- Runs in a linear ball bush and stiffens a telescopic robot leg with 100 mm of stroke.
- Datum: the underside of the leg's head plate, which carries the rod. The plate is 8 mm thick with a 9 mm hole.
- The bush has an 8 mm bore and is 24 mm long. Its upper face lies 22 mm below the datum with the leg drawn in, and 122 mm with it extended.
- The rod's height must be set before the plate goes on.
- Bending at the plate: about 1.7 N m in use, and some 10 N m once if the leg runs away.
- The rod must not drop out of the bush while the leg is being put together. Twelve a year.

Balls roll on this rod, so it needs a hard, true surface: C45, turned from bar, induction hardened along the bush's track and ground to 8 mm.

It is 205 mm long, with 187 below the plate. At full stroke 41 mm still stands out under the bush. The flared head at the lower end, 10.5 mm across, can't pass the 8 mm bore, so the rod can't leave the bush upward. The nuts on its upper end, 13 mm across flats, keep it from dropping out below; until the first is on, the rod must be held.

The upper 35 mm are threaded M8. Two nuts jammed together under the plate set the height, and a lock nut clamps from above; with the plate they take about 31 mm. The thread begins 5 mm above the highest point that the bush reaches.

The thread's root is the weakest section. It sees about 64 MPa from 1.7 N m and 390 MPa from a runaway, against a yield of about 500.

CAD program (CadQuery, mm):

```python
"""Guide rod. Origin: middle of its lower end, z up; the head plate's underside lies at z = 187."""

import cadquery as cq

GUIDE_D = 8
GUIDE_L = 205
GUIDE_HEAD = (10.5, 3)  # across, high
GUIDE_LAND = 0.8

across, high = GUIDE_HEAD
rod = cq.Workplane("XY").circle(GUIDE_D / 2).extrude(GUIDE_L)  # M8 at the top
rod = rod.faces(">Z").edges().chamfer(0.8)
head = (
    cq.Workplane("XZ")
    .polyline([(0, 0), (across / 2, 0), (across / 2, GUIDE_LAND), (GUIDE_D / 2, high), (0, high)])
    .close()
    .revolve(360, (0, 0), (0, 1))
)  # flared head

result = rod.union(head)
```
